- Closes the round chest lamp of a guide robot and spreads its light
- Datum: centre of the lamp cup's front rim; depth measured inward
- Cup: opening 95 mm across at the front, narrowing inward at 17° to its axis for 4 mm; the lens sits in there
- Lamp board: blue LEDs in a ring, on a board whose face is 22 mm deep
- Look: an even blue disc without bright spots, its edge flush with the rim
- Visitors will press it with a finger; it must not drop into the cup
- Indoors, wiped with a damp cloth
- 1,000 needed a year

Separate LEDs have to look like one disc, so the lens is moulded in blue diffusing acrylic and sits over 20 mm in front of them.

Its edge is a 2.5 mm high cone at the cup's own 17°, and 94.8 mm across at the front. That leaves 0.1 mm all round for glue. The taper centres the lens, and because the opening narrows behind it, a finger can't push it through.

The face is a shallow dome, 4 mm high in the middle and level with the rim at the edge. An arch carries a press outward to the cone better than a flat disc would. The back follows the dome 2.5 mm behind at the centre, so the moulding cools evenly and passes light evenly.

Behind the edge is a flat ring 2.5 mm wide, where the sprue can sit out of sight.

The model, in build123d:

```python
"""Chest lens."""

import math
from build123d import *

GLUE = 0.1
CHEST_LAMP = (103, 4)
LAMP_CONE = 17
LAMP_RIM = 4
LENS_T = 2.5
lamp = CHEST_LAMP

r, dome, slope = lamp[0] / 2 - LAMP_RIM - GLUE, lamp[1], math.tan(math.radians(LAMP_CONE))
with BuildPart() as lens:
    with BuildSketch(Plane.XZ):
        with BuildLine():
            TangentArc((0, dome), (r, 0), tangent=(1, 0))
            rim = Polyline((r, 0), (r - slope * LENS_T, -LENS_T), (r - slope * LENS_T - 2.5, -LENS_T))
            TangentArc((0, dome - LENS_T), rim @ 1, tangent=(1, 0))
            Line((0, dome - LENS_T), (0, dome))
        make_face()
    revolve(axis=Axis.Z)

result = lens.part
```
